- Base of the sensor post on a driverless truck; post and foot come off the truck together. Datum: the post's rear face x = 0, its middle y = 0.
- The post is a tube, 60 mm deep and 120 mm wide, with 4 mm walls, welded on top.
- Below is a flat steel plate with four M10 threads at x = 20 and 84, y = ±82, and two 6 mm dowels at x = 52, y = ±86.
- That plate has a cable opening, 36 × 90 mm, centred at x = 32.
- Nothing may stand behind x = 0, where a cover sheet stands.
- About 16 kg of post and sensors, centred some 0.5 m up, must stay steady in a 3 m/s² stop.
- 300 a year.

Stiffness matters more than strength here. A stop gives 16 × 3 × 0.5 = 24 N m, which is only 375 N across bolt rows 64 mm apart. I still use 12 mm S355 plate, so that the foot bends little and keeps flat when the post is welded on.

The outline is laser-cut, 104 × 200 mm with 6 mm corners. Its rear edge is flush with the post. The other edges reach 18 to 20 mm past the bolt centres, and all four bolts stand clear of the tube for a key.

The cable opening repeats the one below, with 10 mm corners. Bolt holes are 11 mm. The dowel holes are 6.2 mm, so the post drops on easily and returns within about 0.13° of its old direction: 0.2 mm of play, 86 mm from the middle. A sensor that needs better must be calibrated again. All holes are drilled after welding.

The model, in CadQuery:

```python
"""Post foot. The post's rear face, x = 0 in the brief, is at x = 22 here; z = 0 is the foot's underside."""

import cadquery as cq

SIDES = (-1, 1)
THICK = 12
DOWEL_D = 6
CLEAR = {3: 3.4, 4: 4.5, 5: 5.5, 6: 6.6, 8: 9, 10: 11, 12: 13.5, 16: 17.5}
BACK = 19
BACK_T = 3
FRAME_X = BACK + BACK_T
POST = (60, 120, 4)
POST_X = FRAME_X + POST[0] / 2
FOOT, FOOT_BOLT_X, FOOT_BOLT_Y, FOOT_DOWEL = (104, 200), (42, 106), 82, (74, 86)
FOOT_BOLTS, FOOT_DOWELS = [(x, s * FOOT_BOLT_Y) for s in SIDES for x in FOOT_BOLT_X], [(FOOT_DOWEL[0], s * FOOT_DOWEL[1]) for s in SIDES]


window = (
    cq.Workplane("XY", origin=(POST_X + 2, 0, 0))
    .rect(36, 90)
    .extrude(THICK)
    .edges("|Z")
    .fillet(10)
)

foot = (
    cq.Workplane("XY", origin=(FRAME_X, 0, 0))
    .box(*FOOT, THICK, centered=(False, True, False))
    .edges("|Z")
    .fillet(6)
    .cut(window)
    .faces(">Z")
    .workplane(origin=(0, 0, THICK))
    .pushPoints(FOOT_BOLTS)
    .hole(CLEAR[10])
    .faces(">Z")
    .workplane(origin=(0, 0, THICK))
    .pushPoints(FOOT_DOWELS)
    .hole(DOWEL_D + 0.2)
)

result = foot
```
